The drive bay of a medical treadmill sits between two side beams. This cross member ties the beams together and carries the rear of the bay's floor.

- The beams are 80 mm wide, with 790 mm between their inner faces and 950 mm over their outer faces.
- Datum: the beams' underside. The bay floor's underside lies at the same level and rests on this member.
- An actuator rod passes below at mid-width. Its top is 25 mm under the datum, and it must never be touched.
- Load: about 300 N from motor and electrics, taken at mid-span as the worst case.
- Beams and floor are mild steel weldments.
- Dry indoor use; 100 a year.

The height is what's scarce: 25 mm between beams and rod. I use 60 x 20 x 2 mm steel tube laid flat, which leaves 5 mm over the rod. The 60 mm width gives the floor a broad seat.

At mid-span the load gives 300 x 0.79 / 4 = 59 N m. The section modulus is about 2,000 mm³, so the stress is about 30 MPa, far below the 235 MPa yield of S235.

The tube is sawn square to 940 mm and welded under both beams. It stops 5 mm short of each outer face, which leaves a ledge for the weld and keeps the end inside the beam's outline. It needs no holes. It is powder coated with the finished frame.

The model, in OpenSCAD:

```openscad
// Bay tube.
//
// x runs across the treadmill and z up. The origin is the tube's middle, so the beams' underside is z = 10.

$fn = 96;

SIDE_BEAM = [80, 100, 2, 4];
BEAM_X = 435;
BEAM_OUT = BEAM_X + SIDE_BEAM[0] / 2;
BAY_TUBE = [60, 20, 2, 4];

module rounded_rectangle(w, h, r) {
    offset(r = r)
        square([w - 2 * r, h - 2 * r], center = true);
}

// The section of a box tube: width, height, wall and corner radius.
module section(size) {
    w = size[0];
    h = size[1];
    wall = size[2];
    r = size[3];
    difference() {
        rounded_rectangle(w, h, r);
        rounded_rectangle(w - 2 * wall, h - 2 * wall, r - wall);
    }
}

rotate([90, 0, 90])
    linear_extrude(height = 2 * (BEAM_OUT - 5), center = true)
        section(BAY_TUBE);
```
